The motor drawer of a bench machine needs a flag that trips a light switch at each end of its travel and also meets the hard stops.

Measure sideways from the middle plane of the switches' slots, and down from the tray's underside, in mm. The flag hangs from an arm of the tray that lies 5 to 15 to the side. Two M3 threads in it are 10 to the side and 8 apart along the travel.

Both switches stand on the bed below. Their slots are 4 wide, with fork tips 4.5 down and slot floors 13.5 down. Two 4 mm stop pins stand in line with the slots, their tops 6.5 down, with 174 between their facing sides. The drawer must travel 158 between them. Each switch is centred 4 inside its pin's face and must be covered at that end. The motor can push against a pin with 28 N. 1,000 a year.

One bent piece can be both flag and stop. Its length along the travel is what the pins leave over: 174 − 158 = 16 mm. At either end it then touches the pin and covers the switch 4 mm inside it.

It is laser-cut from 2 mm DC01 steel, bent to an L, tumbled and zinc-plated. The vane has 1 mm of air on each side in the 4 mm slot. It hangs 11.5 mm down, which puts it 7 mm into the fork, keeps it 2 mm off the slot's floor and gives 5 mm of contact height on the pins.

The pin pushes along the vane, its stiff direction. At a lever of 9 mm, 28 × 9 = 250 N mm on a 2 × 16 mm section gives 3 MPa.

The foot reaches sideways to the arm, where two 3.4 mm holes take its screws. They lie 5 mm clear of the bend.

CAD program (CadQuery, mm):

```python
"""Drawer flag."""

import cadquery as cq

CLEAR = {2: 2.4, 3: 3.4, 4: 4.5, 5: 5.5}

base_t = 2
vane_long = 16
vane_holes = [(10, -4), (10, 4)]

t = base_t

# The section of a bent sheet: the inside radius is t.
flag = (
    cq.Workplane("XZ")
    .moveTo(15, 0)
    .lineTo(1.5 * t, 0)
    .tangentArcPoint((-t / 2, -2 * t), relative=False)
    .lineTo(-t / 2, -11.5)
    .lineTo(t / 2, -11.5)
    .lineTo(t / 2, -2 * t)
    .tangentArcPoint((1.5 * t, -t), relative=False)
    .lineTo(15, -t)
    .close()
    .extrude(vane_long / 2, both=True)
)
flag = (
    flag.faces(">Z")
    .workplane(origin=(0, 0, 0))
    .pushPoints(vane_holes)
    .hole(CLEAR[3])
)

result = flag
```
